A 16 kg servo rotor turning at 2,000 rpm has to be balanced to G2.5, which allows about 200 g mm. We correct it by adding putty of about 2 g/cm³, never by drilling the core. One ring at each end of the core takes that putty, 6,000 rings a year.

The ring sits on a ground steel shaft of 46.05 mm, against the end face of a 100 mm steel core. At the front it also sets the core's distance from a 52 mm shaft collar, which is 8 mm. Magnets begin flush with the core's end, just outside its 100 mm diameter, and their field should not be drawn away. The finished rotor has to pass through a 110 mm bore. The ring must stay tight at 100 °C.

Aluminium draws no flux from the magnets' ends, but it grows faster than the steel shaft. I bore the ring to 45.96 mm, 0.09 mm tight. Heating by 80 °C costs about 0.04 mm of that, so roughly half the grip remains at 100 °C.

The ring is a sawn slice of bar, turned from both sides to 100 mm diameter and 8 mm thick, with chamfered edges. The outside matches the core and clears the stator bore by 5 mm all round.

Eighteen 8 mm through holes lie on an 84 mm circle, with 4 mm of metal outside them. Each holds 0.4 cm³, or 0.8 g of putty, worth 34 g mm. With one half of the circle filled, a ring corrects about 195 g mm and the pair 390. The holes stand every 20 degrees, which lets the balancer place the correction closely.

CAD program (build123d, mm):

```python
"""Balance ring."""

from build123d import *

LEAD = 0.5  # chamfer of the ring's edges, at the bore and outside
CAST_R = 3  # default fillet radius; this ring has no fillets
YOKE_BORE = 46
RING_D, RING_T, RING_PCD, RING_HOLES, RING_HOLE_D = 100, 8, 84, 18, 8  # putty in the holes corrects up to 390 g mm; grade G2.5 allows 200
RING_BORE = YOKE_BORE - 0.04  # 0.09 tight, of which the aluminium keeps half at 100 C


def half_section(points, round_at=(), radius=CAST_R):
    """The (r, z) outline of a round piece, with fillets at the corners of the given numbers."""
    with BuildSketch(Plane.XZ) as section:
        Polygon(*points, align=None)
        if round_at:
            fillet([section.vertices().sort_by_distance((*points[k], 0))[0] for k in round_at], radius)
    return section.sketch


def ring_section(bore, outside, length, inner_edge=LEAD, outer_edge=LEAD):
    """The outline of a ring with chamfered edges."""
    a, b, i, o = bore / 2, outside / 2, inner_edge, outer_edge
    corners = [(a, i), (a + i, 0), (b - o, 0), (b, o), (b, length - o), (b - o, length), (a + i, length), (a, length - i)]
    return list(dict.fromkeys(corners))


with BuildPart() as ring:
    revolve(half_section(ring_section(RING_BORE, RING_D, RING_T)), Axis.Z)
    with PolarLocations(RING_PCD / 2, RING_HOLES):  # they take the balancing putty
        Hole(RING_HOLE_D / 2)

result = ring.part
```
